A walking toy swings each leg with a crank on the end of a common shaft. Positions are measured outward from the toy's middle plane.
- Shaft: steel hexagon, 3 mm across flats, ending at 18.5 mm. A clip on it reaches out to 12.75 mm.
- Gearbox wall: acetal, from 13.1 to 14.5 mm, with a 6.6 mm hole in which the crank is to carry the shaft.
- Leg: an acetal bar from 20.3 to 23.3 mm that pivots 35 mm below the shaft. Its upright slot is 4.4 mm wide and bears from 20.7 mm outward.
- The leg has to swing 5.2° each way; a stop waits at 5.3°.
- A push on the foot can put 66 N on the crank through the slot. The motor turns the shaft at 58 rpm, through a clutch that slips at 0.1 N m.
- 200,000 a year, two in each toy.

The swing gives the throw: 35 × sin 5.25° = 3.2 mm. A pin of 4 mm fits the slot with 0.2 mm a side. The 66 N acts 2 mm from the disc, so the pin bends with 66 × 2/6.28 = 21 MPa, and a 0.5 mm fillet eases its root. Nylon stands that and runs well against the acetal of bar and wall.

The hub is its own bearing, 6.4 mm across in the 6.6 mm hole, so no bush is needed. A shoulder at 14.7 mm keeps the crank 0.2 mm off the wall. The disc, 12 mm across and 2 thick, ends 0.3 mm short of the bar, and the pin runs on to 24 mm so that the slot can't slip off it.

The hexagonal bore is 2.94 mm across flats, pressed on over 5.7 mm of shaft, with a lead-in at its mouth. The crank is injection moulded in one piece.

The part in CadQuery (millimetres):

```python
"""Crank."""

from math import cos, radians, tan
import cadquery as cq

DRAFT = 1
RIB_DRAFT = 0.6
TIGHT = 0.06
LEAD_IN = 0.4  # at 45 degrees, on the mouths of bores, seats and slots
THROW = 3.2
SHAFT_AF, SHAFT_L, CRANK_HUB_D, CRANK_DISC_D, CRANK_PIN_D, CRANK_X = 3, 37, 6.4, 12, 4, (12.8, 14.7, 18, 20, 24)


def turned(points, y=0):
    """A round solid about the upright axis at y, from its (radius, z) profile."""
    return cq.Workplane("XZ", origin=(0, y, 0)).polyline(points).close().revolve(360, (0, 0), (0, 1))


def hexagon(across_flats, low, high):
    return cq.Workplane("XY").workplane(offset=low).polygon(6, across_flats / cos(radians(30))).extrude(high - low)


hub, shoulder, disc, face, pin = CRANK_X
hub_r, shoulder_r, disc_r, pin_r = CRANK_HUB_D / 2, CRANK_HUB_D / 2 + 0.7, CRANK_DISC_D / 2, CRANK_PIN_D / 2
mouth_r = SHAFT_AF / 2 + LEAD_IN

crank = turned([
    (0, hub),
    (hub_r - 0.3, hub),
    (hub_r, hub + 0.3),
    (hub_r, shoulder),
    (shoulder_r, shoulder),
    (shoulder_r + (disc - shoulder) * tan(radians(DRAFT)), disc),
    (disc_r, disc),
    (disc_r, face),
    (0, face),
])
crank = crank.union(turned([
    (0, face),
    (pin_r, face),
    (pin_r - (pin - face) * tan(radians(RIB_DRAFT)), pin),
    (0, pin),
], THROW))
crank = crank.faces(">Z").edges().chamfer(LEAD_IN)
crank = crank.edges(cq.selectors.NearestToPointSelector((0, THROW, face))).fillet(0.5)
crank = crank.cut(hexagon(SHAFT_AF - TIGHT, hub, SHAFT_L / 2))
crank = crank.cut(turned([(0, hub), (mouth_r, hub), (0, hub + mouth_r)]))

result = crank
```
